Outer half of a road wheel inside a robot's track. Distances run outwards from the wheel's middle plane.

1. It is permanently joined to an inner half, whose socket has its mouth at +3 mm: 8.3 mm wide, 20 mm deep, narrowing at 0.7 degrees a side.
2. The wheel turns on the plain shank of an M4 cap screw. The head, 7 mm across and 4 high, has its underside at +6 mm. The inner half runs on the shank too, 21 mm to the other side of the middle plane.
3. A soft tyre, 5 mm wide with a 41 mm free bore, sits at 14 to 19 mm and must not creep inwards.
4. The track's guide horns pass at up to 12.3 mm, and reach in to a radius of 19.5 mm.
5. Load: 18 N on this tyre alone at worst, at 180 rpm.
6. Indoors; 12,000 a year.

A cheap wheel with no separate bearing wants a moulding that runs on the bolt itself. ABS does that at this load and can be joined with solvent cement.

The bore is 4.2 mm and 11.7 mm long. The tyre overhangs it, so it bears about 18 × 37.5 / 21 = 32 N, or 0.7 MPa on average; the draft puts more of it on the narrow end, at the seat. The bolt's seat lies at 5.7 mm, which gives 0.3 mm of end play under the head. The head sits in a 7.6 mm counterbore.

The spigot is 8.2 mm wide and 9 mm long, with the socket's own taper, so the cement gap stays at 0.05 mm a side. At its root 18 N × 13.5 mm gives 243 / 50 mm³ = 4.9 MPa, even without the bolt's support.

The tyre's seat is 42 mm, which stretches it by 1 mm. A 44 mm flange stops it on the inside and begins at 12.8 mm, clear of the horns. Rim and web are 1.8 mm thick and most of the hub about 2 mm, so the part cools fairly evenly. Six small studs stand on the hub's face.

CAD program (CadQuery, mm):

```python
"""Outer wheel disc."""

import math
import cadquery as cq

DRAFT, BLEND = math.tan(math.radians(0.7)), 0.6
RIM_R = 21
FLANGE_R = 22
RIM_BORE_R = 19.2
FLANGE_Z, TYRE_Z, FACE_Z = 12.8, 14, 19
DISH_Z, DISH_T = 17.9, 1.8
HUB_R, HUB_BORE_R, BARREL_R = 7.5, 3.8, 5.9
STUD_R, STUD_RING, STUD_H = 1, 5.9, 0.8
AXLE_BORE_R = 2.1
SPIGOT_R = 4.1
SPIGOT_LEAD = 0.4
JOINT_Z = 3
SPIGOT_L = 9
SEAT_Z = 5.7


def disc_outline():
    """From under the dish, round the rim and over the face to the hub."""
    under = DISH_Z - DISH_T
    return [(BARREL_R, under + 0.3), (RIM_BORE_R, under), (RIM_BORE_R + 0.1, FLANGE_Z), (FLANGE_R, FLANGE_Z), (FLANGE_R - 0.05, TYRE_Z), (RIM_R, TYRE_Z),
            (RIM_R - DRAFT * (FACE_Z - TYRE_Z), FACE_Z), (RIM_R - 1, FACE_Z), (RIM_R - 1.6, DISH_Z), (HUB_R + 0.2, DISH_Z + 0.3), (HUB_R, FACE_Z)]


tip = JOINT_Z - SPIGOT_L
corners = [*disc_outline(), (HUB_BORE_R + DRAFT * (FACE_Z - SEAT_Z), FACE_Z), (HUB_BORE_R, SEAT_Z), (AXLE_BORE_R, SEAT_Z),
           (AXLE_BORE_R + DRAFT * (SEAT_Z - tip), tip), (SPIGOT_R - DRAFT * SPIGOT_L - SPIGOT_LEAD, tip),
           (SPIGOT_R - DRAFT * (SPIGOT_L - SPIGOT_LEAD), tip + SPIGOT_LEAD), (SPIGOT_R, JOINT_Z),
           (BARREL_R - DRAFT * (DISH_Z - DISH_T - JOINT_Z), JOINT_Z)]

# The four corners of the dish are blended
dish_corners = cq.selectors.BoxSelector((0, DISH_Z - DISH_T - 0.1, -1), (RIM_R, DISH_Z + 0.4, 1))
profile = cq.Sketch().polygon([*corners, corners[0]]).vertices(dish_corners).fillet(BLEND).reset()

disc = cq.Workplane("XZ").placeSketch(profile).revolve(360, (0, 0, 0), (0, 1, 0))

stud = cq.Solid.makeCone(STUD_R, STUD_R - 0.25, STUD_H)
studs = (
    cq.Workplane("XY", origin=(0, 0, FACE_Z))
    .polarArray(STUD_RING, 0, 360, 6)
    .eachpoint(lambda loc: stud.moved(loc))
)

result = disc.union(studs)
```
